- Outer body of a flat-wick lantern burner: locks it to the lantern and leads air to both faces of the flame.
- Datum: burner axis, seat plane z = 0, x through the tabs.
- Lantern seat: 47.6 mm flange, two opposite tabs 55 mm over the tips, twisted under lips.
- Globe plate: 28 mm hole at z = 22.
- Wick tube: 2.9 × 14.1 mm on the axis, long side along y. Its end is spread over the crown at z = 29.5.
- Air plate, pressed in from below: 43.98 mm flange, upright from z = 1.5 to 5; 46.2 mm flare with its top at z = 0.5.
- Control shaft: 2.8 mm, at x = 4.4, z = 4.8, leaving toward -y. The body is lowered over it.
- Loads: 6 N sideways on the shaft at y = -57.5; 15 N along the axis.
- Air openings at the flame: at least 250 mm².
- Rain, paraffin, about 200 °C at the crown.
- 200,000 a year.

Everything here is round except the tabs and openings, so a single piece drawn in steps from 0.35 mm DC01 steel, zinc plated, does the job without a seam.

- The wall steps in from a 44.6 mm skirt to a 38.4 mm band and a 27 mm neck, which leaves 0.5 mm all round in the globe plate.
- The skirt's 43.9 mm bore grips the air plate by 0.08 mm. A ledge raised 0.5 mm above the seat takes the plate's flare and keeps it off the lantern.
- Two crown windows and two end slots open 277 mm². The bridge between them is 8 mm wide at its waist, which leaves 2.45 mm of metal on each side of the tube's hole.
- The shaft's slot is 3.4 mm wide and open at the rim, so the shell can drop over the wire. That leaves 0.3 mm on each side of the wire, so it turns freely.
- All openings are pierced after drawing, so they keep their shape.

The part in CadQuery (millimetres):

```python
"""Shell."""

import cadquery as cq
from math import cos, radians, sin, tan

SHEET = 0.35  # wall of the shell, and of the wick tube
FLANGE_D, SKIRT_D, BAND_D, NECK_D = 47.6, 44.6, 38.4, 27
HEIGHT = 29.5
LEDGE_D, STEP, STEP_RUN = 46.7, 0.5, 0.65  # the flange is a raised ledge that rounds down to its rim and the tabs
SHELL_FORM = [  # outside of the wall: radius, height, corner radius
    (NECK_D / 2, HEIGHT, 1.6),
    (NECK_D / 2, 20.8, 1.2),
    (BAND_D / 2, 19.7, 1.4),
    (BAND_D / 2, 14.2, 2.5),
    (SKIRT_D / 2, 10.6, 6.5),
    (SKIRT_D / 2, STEP + SHEET, 0.7),
    (LEDGE_D / 2, STEP + SHEET, 0.9),
    (LEDGE_D / 2 + STEP_RUN, SHEET, 0.7),
]
TAB_SPAN, TAB_LONG, TAB_SHORT = 55, -38, 15  # where a tab's long and short flank meet the flange, in degrees
WINDOW_D, BRIDGE_W, WAIST_L, BRIDGE_FLARE, WINDOW_R = 24.6, 8, 12, 27, 0.3  # air windows and the bridge between them
VENT_L, VENT_W, VENT_Y = 6.2, 1.9, 10.3  # slot at each end of the bridge
NOTCH_W, NOTCH_TOP = 3.4, 8.2  # slot for the control shaft
AXLE_X = 4.4
BORE_W, BORE_T, FOLD_R = 13, 2.2, 0.35
LAP = SHEET + 0.05  # what the wick tube's lapped edge adds to its width
TUBE_W, TUBE_T = BORE_W + 2 * SHEET + LAP, BORE_T + 2 * SHEET
PLAY = 0.2  # of the tube in the bridge, 0.1 a side


def polar(r, angle):
    return r * cos(radians(angle)), r * sin(radians(angle))


def drawn(form, rim):
    """A round pressing before it is trimmed: flat middle, the corners of form, and on to the point rim."""
    outside = [cq.Vector(*p) for p in [(0, form[0][1]), *(row[:2] for row in form), rim]]
    outer, inner = [], []  # start, middle and end of each corner's arc
    for before, corner, after, row in zip(outside, outside[1:], outside[2:], form):
        r = row[2]
        d1, d2 = (corner - before).normalized(), (after - corner).normalized()
        half = d1.getAngle(d2) / 2
        arc = (
            corner - d1 * (r * tan(half)),
            corner + (d2 - d1).normalized() * (r / cos(half) - r),
            corner + d2 * (r * tan(half)),
        )
        n1, n2 = cq.Vector(d1.y, -d1.x), cq.Vector(d2.y, -d2.x)
        inward = (n1, (n1 + n2).normalized(), n2)
        outer.append(arc)
        inner.append([p + n * SHEET for p, n in zip(arc, inward)])

    profile = cq.Workplane("XZ").moveTo(0, form[0][1])
    for start, middle, end in outer:
        profile = profile.lineTo(start.x, start.y).threePointArc((middle.x, middle.y), (end.x, end.y))
    profile = profile.lineTo(*rim).lineTo(rim[0], rim[1] - SHEET)
    for start, middle, end in reversed(inner):
        profile = profile.lineTo(end.x, end.y).threePointArc((middle.x, middle.y), (start.x, start.y))
    return profile.lineTo(0, form[0][1] - SHEET).close().revolve(360, (0, 0, 0), (0, 1, 0))


def locking_tab():
    """One of the two tabs that twist under the lantern's lips."""
    tip = cq.Vector(TAB_SPAN / 2, 0, 0)
    long = cq.Vector(*polar(FLANGE_D / 2, TAB_LONG))
    short = cq.Vector(*polar(FLANGE_D / 2, TAB_SHORT))
    outline = cq.Wire.assembleEdges(
        [
            cq.Edge.makeTangentArc(tip, cq.Vector(0, -1, 0), long),
            cq.Edge.makeLine(long, short),
            cq.Edge.makeTangentArc(tip, cq.Vector(0, 1, 0), short),
        ]
    )
    return cq.Workplane("XY").add(outline).toPending().extrude(HEIGHT)


def crown():
    return cq.Workplane("XY", origin=(0, 0, HEIGHT))


def air_windows():
    """The two openings in the crown, either side of the waisted bridge."""
    x, y, run = BRIDGE_W / 2, WAIST_L / 2, WINDOW_D / 2
    dx, dy = run * sin(radians(BRIDGE_FLARE)), run * cos(radians(BRIDGE_FLARE))
    half = [(x + dx, -y - dy), (x, -y), (x, y), (x + dx, y + dy)]
    bridge = crown().polyline([*half, *[(-u, -v) for u, v in half]]).close().extrude(-3 * SHEET)
    return (
        crown()
        .circle(WINDOW_D / 2)
        .extrude(-3 * SHEET)
        .cut(bridge)
        .edges("|Z")
        .filter(lambda e: abs(e.Center().y) > 1)
        .fillet(WINDOW_R)
    )


def tube_hole():
    """The opening that the wick tube passes in the bridge."""
    return (
        crown()
        .rect(TUBE_T + PLAY, TUBE_W + PLAY)
        .extrude(-3 * SHEET)
        .edges("|Z")
        .fillet(FOLD_R + SHEET + PLAY / 2)
    )


tab = locking_tab()
trim = (
    cq.Workplane("XY")
    .circle(FLANGE_D / 2)
    .extrude(HEIGHT)
    .union(tab)
    .union(tab.rotate((0, 0, 0), (0, 0, 1), 180))
)
vents = crown().pushPoints([(0, VENT_Y), (0, -VENT_Y)]).slot2D(VENT_L, VENT_W).extrude(-3 * SHEET)
notch = cq.Workplane("XZ").center(AXLE_X, 0).slot2D(2 * NOTCH_TOP, NOTCH_W, 90).extrude(FLANGE_D)

result = (
    drawn(SHELL_FORM, (TAB_SPAN / 2 + 1, SHEET))
    .intersect(trim)
    .cut(air_windows())
    .cut(tube_hole())
    .cut(vents)
    .cut(notch)
)
```
